The small motor of a hobby servo needs a gear on its shaft to drive the first reduction, 5:1. Heights are from the motor's front face.

- Shaft: Ø1.5 mm, 3.6 mm long, with a straight knurl Ø1.6 mm from 1.6 to 3.2 mm.
- Driven wheel: nylon, 50 teeth, module 0.3, 20° pressure angle, profile shift −0.38, centre distance 9 mm, face from 2.3 to 3.2 mm.
- Room: a round hollow Ø4.8 mm, closed at 3.9 mm; the motor's boss ends at 1.3 mm.
- Torque 2.75 mN·m at stall; 14,500 rpm.
- It must stay on the shaft without glue or screw.
- Quantity: 200,000 a year.

At 14,500 rpm this is the fastest gear in the servo, and it must also hold on a knurl. Brass does both: it cuts cleanly, runs well on nylon and lets the knurl bite. The blank is turned and drilled from rod, then hobbed.

A ratio of 5:1 against 50 teeth gives 10 teeth. So few would be undercut at 20°, so the teeth are shifted outward by 0.38 module, which matches the wheel and keeps the 9 mm centres. The shift also thickens the ring under the teeth: 0.49 mm remains between tooth root and bore.

The wheel is only 0.9 mm wide, but the pinion is 2 mm long. It spans 1.6 to 3.6 mm on the shaft, so it covers the whole knurl and overlaps the wheel on both sides. The bore is a plain Ø1.5 mm, 0.1 mm under the knurl.

The part in CadQuery (millimetres):

```python
"""Motor pinion. Brass, pressed on the motor shaft; z = 0 is its lower end, 1.6 mm above the motor's front face"""

import math
import cadquery as cq

MODULE = 0.3
TEETH = 10
ANGLE = 20
SHIFT = 0.38
PINION_L = 2
PINION_BORE = 1.5


def polar(radius, angle):
    return radius * math.cos(angle), radius * math.sin(angle)


def gear_outline(module, teeth, angle, shift):
    """Involute spur teeth with full-round roots; one tooth points along +x."""
    alpha, pitch_r = math.radians(angle), module * teeth / 2
    base_r, tip_r, root_r = pitch_r * math.cos(alpha), pitch_r + module * (1 + shift), pitch_r - module * (1.25 - shift)
    start_r = max(base_r, root_r + module * (1 - math.sin(alpha)) * 0.7)
    mid_r = start_r + 0.4 * (tip_r - start_r)
    thickness = module * (math.pi / 2 + 2 * shift * math.tan(alpha))

    def half(radius):
        roll = math.acos(min(base_r / radius, 1))
        return thickness / (2 * pitch_r) + math.tan(alpha) - alpha - math.tan(roll) + roll

    step, foot = 2 * math.pi / teeth, half(start_r)
    outline = cq.Workplane("XY").moveTo(*polar(start_r, -foot))
    for k in range(teeth):
        a = k * step
        outline = (
            outline
            .threePointArc(polar(mid_r, a - half(mid_r)), polar(tip_r, a - half(tip_r)))
            .threePointArc(polar(tip_r, a), polar(tip_r, a + half(tip_r)))
            .threePointArc(polar(mid_r, a + half(mid_r)), polar(start_r, a + foot))
            .threePointArc(polar(root_r, a + step / 2), polar(start_r, a + step - foot))
        )
    return outline.close()


result = (
    gear_outline(MODULE, TEETH, ANGLE, SHIFT)
    .extrude(PINION_L)
    .faces(">Z")
    .workplane(origin=(0, 0, 0))
    .hole(PINION_BORE)
)
```
